- Sliding foot under a lug that travels along a round tube and pushes a crawler's leg outward.
- Datum: the tube's axis.
- Tube: 41.96 mm diameter, hard-anodised aluminium.
- Lug: has a round pocket 16 mm across, whose flat floor lies 25 mm from the axis. The lug's own saddle has a 21.6 mm radius and must never touch the tube.
- Push toward the tube: up to 420 N in normal work, and 1,300 N if one leg jams.
- Travel: 55 mm at 5 mm/s, a few times a day.
- Water and fine grit, no grease; replaceable.
- 60 needed a year.

Slow sliding in water without grease calls for a plastic, and acetal takes up little water. Over a 16 mm disc the pressure is 420 / 201 = 2.1 MPa, and 1,300 / 201 = 6.5 MPa in a jam, which is modest for it.

The shoe is turned from rod to 16.04 mm, so it presses into the 16 mm pocket and needs no screw. A 0.4 mm chamfer on the edge that enters first starts it straight.

The running face is a hollow of 21.03 mm radius, milled across the disc. That is 0.05 mm over the tube's radius, so the load spreads over the face instead of two edges. The shoe is 4 mm thick in the middle and 5.6 mm at the sides.

The lug's saddle stands 0.6 mm off the tube. The shoe can therefore wear by about half a millimetre before metal touches the anodised surface, and it is then replaced. By then it stands less than 0.1 mm proud of the saddle, too little to prise. So, with the lug off the tube, a 2.5 mm hole is drilled through the middle of the old shoe and tapped M3, and a screw turned against the pocket's floor jacks it out.

The model, in CadQuery:

```python
"""Lug shoe. It rides on the central tube, whose axis is x."""

import cadquery as cq

LEAD_IN = 0.4
LUG_LOW = 19
SHOE_D, SHOE_SEAT, SHOE_R = 16, 25, 21.03

tube = cq.Workplane("YZ").circle(SHOE_R).extrude(SHOE_D, both=True)

shoe = (
    cq.Workplane("XY", origin=(0, 0, LUG_LOW))
    .circle(SHOE_D / 2 + 0.02)
    .extrude(SHOE_SEAT - LUG_LOW)
    .faces(">Z")
    .edges()
    .chamfer(LEAD_IN)
    .cut(tube)
)

result = shoe
```
